Background: the leg carrier of a model aircraft's retract swings 90° on a steel pin. The pin's two ends need a bearing in the aluminium side plates.
- Seat in each plate: 8 mm H7, blind, 2.3 mm deep. The plates' inner faces are 12.8 mm apart.
- Pin: 5.96 mm across, 17.2 mm long, with 0.3 mm chamfers, centred between the plates.
- The leg carrier is 12.3 mm wide. It must not rub on the plates, and may have 0.1 mm of end play in all.
- Worst landing: 755 N radially on one end, and 60 N sideways.
- About 3,000 slow cycles, greased, in some dust.
- 3,000 pieces a year.

I let one piece do two jobs: radial bearing and thrust face. At 2.5 mm long it stands 0.2 mm proud of its seat, and 12.8 − 2 × 0.2 − 12.3 leaves the 0.1 mm of end play.

It is turned from phosphor bronze, which bears a high load at slow speed against steel. The 6 mm bore gives the pin 0.04 mm of play, a little less once the bush is pressed in. Between the chamfers 1.8 mm of land remains, so 755 N makes 755 / (6 × 1.8) = 70 MPa.

The outside is 8.03 mm for a press fit, and 0.3 mm chamfers start it squarely in the seat. Length is held to ±0.02 mm, because both bushes count in the end play.

The model, in build123d:

```python
"""Pivot bush."""

from build123d import *

LEAD_IN = 0.3
PIVOT_D = 6
BUSH_D, BUSH_PRESS, BUSH_PROUD, BLIND_DEPTH = 8, 0.03, 0.2, 2.3
BUSH_L = BLIND_DEPTH + BUSH_PROUD
BASE = (Align.CENTER, Align.CENTER, Align.MIN)

with BuildPart() as bush:
    Cylinder((BUSH_D + BUSH_PRESS) / 2, BUSH_L, align=BASE)
    Hole(PIVOT_D / 2)
    chamfer(bush.edges().filter_by(GeomType.CIRCLE), LEAD_IN)

result = bush.part
```
